On top of a round column, 168 mm in diameter, lies a 20 mm deck that carries a swivelling arm. The arm's pivot is 91 mm to one side of the column's axis, and the deck reaches on to 330 mm beyond the pivot. It needs support from below along both sides, and that is this part, two per machine.

Take the pivot as datum. The column ends at the deck's underside. A 6 mm end plate closes the console at 314 mm. An air tank, 104 mm across, and a filter, 64 mm across, hang from the deck's centre line at 120 and 275 mm. Screw heads 18 mm across sit under the deck, the nearest centred 106 mm from that line. Arm and load put 1.3 kNm on the column. Splashes are normal.

Two flat plates, one touching each side of the column, turn deck and end plate into a box that is open below. The tank and filter hang between them with 168 mm of width.

Each cheek is a plain rectangle, 420 x 120 mm, laser-cut from 6 mm S235. It starts 15 mm past the column's axis, so it covers the line where it touches the pipe and can be welded down its full height there, and it ends at the end plate. The outer face is 90 mm from the centre line, which leaves 7 mm to the nearest screw heads.

The 120 mm depth gives the stiffness: two cheeks alone have a section modulus of 2 × 6 × 120² / 6 = 28,800 mm³, so 1.3 kNm gives 45 MPa even without counting the deck. It has no holes or folds. Paint follows welding.

The part in CadQuery (millimetres):

```python
"""Console cheek. x runs from the pivot and z from the deck's underside; y starts at the plate's own face, not at the centre line."""

import math
import cadquery as cq


def polar(radius, *angles, about=(0, 0)):
    return [(about[0] + radius * math.cos(math.radians(a)), about[1] + radius * math.sin(math.radians(a))) for a in angles]


REACH = 1100
BEARING_OF_PIVOT = 28
PIVOT = polar(REACH, BEARING_OF_PIVOT)[0]
COLUMN_X = 880
COLUMN_OFF = COLUMN_X - PIVOT[0]
CONSOLE_REACH = 320
CONSOLE_H = 120
CONSOLE_T = 6

result = cq.Workplane("XY", origin=(COLUMN_OFF - 15, 0, -CONSOLE_H)).box(
    CONSOLE_REACH - CONSOLE_T - (COLUMN_OFF - 15), CONSOLE_T, CONSOLE_H, centered=False
)
```
